A laboratory cabinet stands on four screw-in levelling feet. Its base is a 1.5 mm steel tray, too thin to hold them. Design the piece that holds the two feet on one side; the same piece should serve both sides.

- Feet: M8 x 1.25 studs, 530 mm apart from front to back.
- Load: 159 kg in all. On an uneven floor, with the doors open, one foot may carry up to 1,000 N.
- It lies under the base. Measured from the line of the feet, a fan grille begins 49.5 mm inboard and the base ends 35 mm outboard.
- The base ends 13.5 mm ahead of the front foot. From there a plinth cover, level with the base's underside, runs on to 80 mm ahead and should rest on this piece.
- Behind the rear foot there is 60 mm of room.
- Painted, indoors, on floors that are mopped.
- 1,600 a year.

The thread decides the thickness. In the 1.5 mm base an M8 stud would find little more than one turn; 6 mm plate gives 4.8. Taking half of the thread's cylinder as metal, 1,000 N shears 75 mm² at 13 MPa.

A flat bar of S235, 60 x 640 mm, is enough. It is laser cut, drilled and tapped at two places, then welded under the base, so there is nothing to bend. Being flat, it can be turned over for the other side.

The width lies unevenly about the feet: 42.5 mm inboard, which stays 7 mm clear of the fan grille, and 17.5 mm outboard. Lengthwise it runs 77 mm past the front foot, so that the plinth cover lies on it, and 33 mm past the rear one. The corners are rounded to 5 mm.

The model, in CadQuery:

```python
"""Foot rail.

x = 0 is the line of the feet, with inboard at -x. y = 0 is the rail's mid-length,
243 mm behind the front foot, with the front at -y. z = 0 is the top, against the base.
The constants in x and y count from the cabinet's middle and its front face.
"""

import cadquery as cq

RAIL_X, RAIL_T, FOOT_X, FOOT_YS = 275, 6, 287.5, (15, 545)
DOOR_FACE = -65

RAIL_Y = DOOR_FACE + 3 + 320

result = (
    cq.Workplane("XY", origin=(RAIL_X - FOOT_X, 0, -RAIL_T))
    .box(60, 640, RAIL_T, centered=(True, True, False))
    .edges("|Z")
    .fillet(5)
    .faces(">Z")
    .workplane(origin=(0, 0, 0))
    .pushPoints([(0, y - RAIL_Y) for y in FOOT_YS])
    .hole(8)  # M8
)
```
